A centrifuge's chamber bowl hangs inside a steel guard ring. This part joins the two at four places, 90° apart.

Measured from the rotor's axis and the ring's top edge:
- The ring is welded mild steel, 2 mm thick, with its outer face at radius 152.
- The bowl has a flat ear 1 mm thick and 16 mm wide at each place. Its underside lies level with the ring's top edge.
- An M4 × 8 screw comes down through each ear at radius 161 and must find its thread in this part.
- The bowl weighs about 1.3 kg and may hold 0.4 kg of spilled liquid. It must come out for service.
- Ring and part are painted together; the air is damp at times.

12,000 are needed a year.

The lug has to become one with a mild steel ring, so it is mild steel S235 too, laser cut from 3 mm plate and welded on. Its inner edge is an arc of radius 152 that lies against the ring's face, which leaves a close joint for a fillet weld underneath. The top stays free of weld, level with the ring, so the bowl's ear lies flat.

The load is small: even if the lugs bore all 1.7 kg, that would be about 4 N each. The thread sets the thickness. Three millimetres give an M4 screw a little over four turns, which a 1 or 1.5 mm sheet wouldn't. The lug is 16 mm wide with a round end about the screw, like the ear it carries, so it leaves 6 mm of steel round the thread and no corner sticks out.

The part in build123d (millimetres):

```python
"""Bowl lug. Welded to the guard ring and tapped M4.

The origin is on the screw's axis, at the lug's underside:
the rotor's axis is at x = -161, the ring's top edge at z = 3.
"""

from build123d import *

PLATE_T = 2
RING_R = 150
BOWL_SCREW_R = 161
BOWL_EAR_W = 16
BOWL_LUG_T = 3


def bowl_ear():
    with BuildSketch(mode=Mode.PRIVATE) as ear:
        Circle(BOWL_EAR_W / 2)
        Rectangle(BOWL_SCREW_R - RING_R - 0.5, BOWL_EAR_W, align=(Align.MAX, Align.CENTER))
    return ear.sketch


with BuildPart() as lug:
    with BuildSketch():
        add(bowl_ear())
        Circle(2, mode=Mode.SUBTRACT)
        with Locations((-BOWL_SCREW_R, 0)):
            Circle(RING_R + PLATE_T, mode=Mode.SUBTRACT)
    extrude(amount=BOWL_LUG_T)

result = lug.part
```
